Please draw the rod that joins a pneumatic piston to the push-off star of a gripper. Its lower end is z = 0.

The piston's 12 mm socket holds it from z 0 to 10, with an O-ring at 6. The star's 12 H7 socket holds it from z 93 to 103, and its last 2 mm narrow to 10 mm across, to stop turning. An M6 countersunk screw holds each end.

The rod slides 10 mm through an O-ring in a wall at z 26.5. It also runs through an O-ring at 41.5 and two 12 mm bronze bushes, at 33 to 39 and 72.5 to 78.5, which themselves move 14 mm. At assembly it is pushed up through both sliding seals, star end first.

It carries 1,178 N of push at 6 bar and 1,571 N at 8 bar. If the star jams on one side, that force acts 39 mm off the axis. Five million cycles; 300 rods a year.

Bending decides the material. A jam on one side at 6 bar gives 1,178 × 39 = 46 N m. At the star's socket the M6 hole leaves a section modulus of about 158 mm³, so the stress is about 290 MPa. Stainless 420 carries that even when annealed, at about 345 MPa yield, and it does not rust under the seals. A jam at 8 bar, with about 390 MPa, would bend it: annealed steel falls about 45 MPa short. So the rod is made from 420 bar, bought hardened and tempered to at least 600 MPa yield, which leaves a margin of 1.5 at 8 bar and can still be turned, milled and tapped.

The rod is turned, milled and ground to 11.97 mm over its 103 mm, since bushes and O-rings run directly on it.

Two flats, 9.9 mm across and 2.5 long, fit the star's narrowed socket. They run out in 30° ramps: a square step would cut the O-rings on the way in. A slow taper, 0.6 mm over the last 3.5, opens the seals first. The lower end has a shorter lead-in for the piston's O-ring.

Both ends are tapped M6, 13 mm deep.

The model, in build123d:

```python
"""Ejector rod, of stainless steel 420, hardened and tempered to at least 600 MPa yield."""

from math import radians, tan
from build123d import *

EJECT_STROKE = 10
EDGE = 0.3
LEAD, LEAD_LENGTH = 0.6, 1.6  # 20 degree lead-in for seals
POINT_ANGLE = 140
G18 = 9.728  # ISO 228 G1/8
TAP_DRILL = {4: 3.3, 5: 4.2, 6: 5.0, G18: 8.8}
BODY_H = 70
WALL_Z = 38
COLLAR_GAP = 16
HEAD_H = 37
HEAD_Z = BODY_H + COLLAR_GAP
PROUD = 0.5  # jaws and star stand above the head's face
TOP_Z = HEAD_Z + HEAD_H + PROUD
STAR_T = 6.5
STAR_KEY_W = 10
CENTRE_M = 6
STAR_Z = TOP_Z - STAR_T
BUMPER_T = 4
BUMPER_GAP = 1
PISTON_H = 12
ROD_D = 12
ROD_PLAY = 0.03
ROD_THREAD, ROD_DRILL, ROD_FLAT_H, ROD_NOSE = 13, 16, 2.5, 3.5
EJECT_Z = WALL_Z - BUMPER_GAP - EJECT_STROKE - PISTON_H
EJECT_HUB_H = PISTON_H + BUMPER_GAP - BUMPER_T
EJECT_SOCKET = 10
ROD_Z = EJECT_Z + EJECT_HUB_H - EJECT_SOCKET
ROD_LENGTH = STAR_Z - ROD_Z


def point_length(d):
    return d / 2 / tan(radians(POINT_ANGLE / 2))


def section(points):
    """Half section for a revolve about Z, from (radius, z) corners."""
    with BuildSketch(Plane.XZ) as half:
        with BuildLine():
            Polyline(*points, close=True)
        make_face()
    return half.sketch


def hole(*steps, mouth=EDGE, point=True):
    """A stepped hole from z = 0 down, as (diameter, depth) pairs, with a chamfered mouth and a drill's point."""
    first, (last, depth) = steps[0][0] / 2, steps[-1]
    points, top = [(0, 0), (first + mouth, 0)], mouth
    for d, bottom in steps:
        points += [(d / 2, -top), (d / 2, -bottom)]
        top = bottom
    points.append((0, -depth - point * point_length(last)))
    with BuildPart() as cutter:
        revolve(section(list(dict.fromkeys(points))), Axis.Z)
    return cutter.part


def tapped(m, thread, drill):
    return hole((m, thread), (TAP_DRILL[m], drill))


def below(x, y, z=0):
    return Location((x, y, z), (180, 0, 0))


ROD_R = (ROD_D - ROD_PLAY) / 2
ROD_FLATS, FLAT_RAMP = STAR_KEY_W - 0.1, 30  # the flats run out in ramps that spare the seals

end_hole = tapped(CENTRE_M, ROD_THREAD, ROD_DRILL)
with BuildPart() as rod:
    revolve(section([(0, 0), (ROD_R - LEAD, 0), (ROD_R, LEAD_LENGTH), (ROD_R, ROD_LENGTH - ROD_NOSE), (ROD_R - LEAD, ROD_LENGTH), (0, ROD_LENGTH)]), Axis.Z)
    with Locations(below(0, 0), Location((0, 0, ROD_LENGTH))):
        add(end_hole, mode=Mode.SUBTRACT)
    with BuildSketch(Plane.YZ):
        flat, foot = ROD_FLATS / 2, ROD_LENGTH - ROD_FLAT_H
        Polygon((flat, ROD_LENGTH), (flat, foot), (ROD_D, foot - (ROD_D - flat) / tan(radians(FLAT_RAMP))), (ROD_D, ROD_LENGTH), align=None)
        mirror(about=Plane.YZ)
    extrude(amount=ROD_D, both=True, mode=Mode.SUBTRACT)

result = rod.part
```
